The structural inside of a robot's cabinet door, 400 a year for left and right doors together. Datum: the plane that presses on the cabinet's gasket, the cabinet's centreline (x 0), and mid-height between the hinges.
- Gasket: 12 wide, round an opening that reaches x 238; its outer edges lie at −162 and +144.
- Hinge leaves: flat faces at x 256, M4 at ±69 and ±115, 12 in front of the plane.
- Lock strike: two M3, 18 apart about x 50, at +151; height adjustable by 3.
- Plastic outer skin: inner face 25 in front; screws at x 46 and 216, ±108.
- A 120 × 320 stiffener is TIG welded on in front, at x 131.
- A brush seal, 6 deep, closes the gap to the other door at x 0.
- The tray's rim above is at +172.

A locked door may be pulled with 100 N at its lower free corner.

Gasket, hinges, strike and skin all refer to one flat plane, so I make a shallow tray: 3 mm 5052 aluminium, laser cut, with four flanges folded 20 forward. The sheet seals against the gasket, and the flange at x 256 takes the hinge leaves.

It runs from x 6, where the brush seal starts, to 256. Its height of 336 is symmetrical about the hinges. That covers the gasket's lower edge by 6 and its upper edge by 24, and stays below the tray. Because of the symmetry the same pan turned over serves the other door. For that, the strike's slots are cut at both top and bottom. Left open, the two lower ones, which stay empty, would leak: they reach up to −147.8, 2.2 past the gasket's inner edge. So a 35 × 20 strip of aluminium tape closes them from the front, after anodising and before the skin goes on. It has 6.8 to stick on all round the pair.

Those slots give the strike its 3 mm of adjustment. The four hinge holes, 5.4 for pressed-in M4 nuts, are drilled after folding, so that bending errors don't move them. Against the corner pull the open tray alone is soft; the stiffener makes it a closed box. It is brushed and anodised once the stiffener is welded in, and before the nuts are pressed in.

CAD program (FreeCAD, mm):

```python
"""Door pan. The door's metal inside; turned over, it serves the other door.

It lies on its gasket face, z = 0, with its front up; x = 0 is its own middle, 131 from the cabinet's centreline, and y is the height.
"""

import FreeCAD as App
import Part
from FreeCAD import Vector

CLEAR = {3: 3.4, 4: 4.5, 5: 5.5, 6: 6.6, 8: 9}
CLINCH_HOLE = {4: 5.4, 5: 6.4}
SHEET_R = 1.5
LINER_FRONT = -238
GASKET_T = 6
GASKET_SQUEEZE = 2
PIVOT_X = 268
HINGE_ZS = (526, 710)
LEAF_X = -8
LEAF_T = 4
LEAF_SCREWS = 46
PAN_DOOR_X, PAN_DOOR_Z, PAN_DOOR_TOP, PAN_DOOR_D, DOOR_SHEET = 6, 450, 786, 20, 3
PAN_DOOR_Y = LINER_FRONT - GASKET_T + GASKET_SQUEEZE
PAN_DOOR_W = PIVOT_X + LEAF_X - LEAF_T - PAN_DOOR_X
PAN_DOOR_MID = (PAN_DOOR_X + PAN_DOOR_W / 2, (PAN_DOOR_Z + PAN_DOOR_TOP) / 2)
DOOR_BOSSES, LEAF_SCREW_Y = (170, 216), PAN_DOOR_Y - 12
LOCK_X = 50
STRIKE_SCREWS = 18
STRIKE_SCREW_Z = 769
ADJUST = 3  # slots set the strike's height
BOTH = (1, -1)


def corners(length, width, at=(0, 0)):
    return [(at[0] + i * length / 2, at[1] + k * width / 2) for i in BOTH for k in BOTH]


def rounded_block(width, length, depth, z, radius):
    """A block from z up, its two long bottom edges along y rounded."""
    block = Part.makeBox(width, length, depth, Vector(-width / 2, -length / 2, z))
    edges = [e for e in block.Edges
             if abs(e.CenterOfMass.z - z) < 0.01 and abs(e.CenterOfMass.x) > 0.01]
    return block.makeFillet(radius, edges)


def u_channel(width, length, depth, thickness, radius):
    """A folded channel along y: the web's outer face lies on z = 0, the legs point to +z."""
    outer = rounded_block(width, length, depth, 0, radius + thickness)
    inner = rounded_block(width - 2 * thickness, length, depth, thickness, radius)
    return outer.cut(inner)


def folded_pan(length, width, depth, thickness):
    """A sheet on z = 0 with four flanges folded up and open corners."""
    radius = max(SHEET_R, thickness)
    relief = 2 * (radius + 2 * thickness)
    sides = u_channel(length, width - relief, depth, thickness, radius)
    ends = u_channel(width, length - relief, depth, thickness, radius)
    ends = ends.rotated(Vector(0, 0, 0), Vector(0, 0, 1), 90)
    return sides.fuse(ends).removeSplitter()


def slot(x, y, travel, diameter, depth):
    """A slot along y, from z = 0 up."""
    r, a = diameter / 2, travel / 2
    outline = [
        Part.LineSegment(Vector(x + r, y - a, 0), Vector(x + r, y + a, 0)),
        Part.Arc(Vector(x + r, y + a, 0), Vector(x, y + a + r, 0), Vector(x - r, y + a, 0)),
        Part.LineSegment(Vector(x - r, y + a, 0), Vector(x - r, y - a, 0)),
        Part.Arc(Vector(x - r, y - a, 0), Vector(x, y - a - r, 0), Vector(x + r, y - a, 0)),
    ]
    wire = Part.Wire([c.toShape() for c in outline])
    return Part.Face(wire).extrude(Vector(0, 0, depth))


LEAF_HOLES = [(z - PAN_DOOR_MID[1] + k * LEAF_SCREWS / 2, PAN_DOOR_Y - LEAF_SCREW_Y) for z in HINGE_ZS for k in BOTH]

x0, z0 = PAN_DOOR_MID
pan = folded_pan(PAN_DOOR_W, PAN_DOOR_TOP - PAN_DOOR_Z, PAN_DOOR_D, DOOR_SHEET)

cuts = [Part.makeCylinder(CLEAR[4] / 2, DOOR_SHEET, Vector(x, y, 0)) for x, y in corners(*DOOR_BOSSES)]
for x, y in corners(STRIKE_SCREWS, 2 * (STRIKE_SCREW_Z - z0), (LOCK_X - x0, 0)):  # the lower pair stays empty and is taped shut from the front
    cuts.append(slot(x, y, ADJUST, CLEAR[3], DOOR_SHEET))
for y, z in LEAF_HOLES:
    cuts.append(Part.makeCylinder(CLINCH_HOLE[4] / 2, PAN_DOOR_W, Vector(0, y, z), Vector(1, 0, 0)))

result = pan.cut(cuts).removeSplitter()
Part.show(result)
```
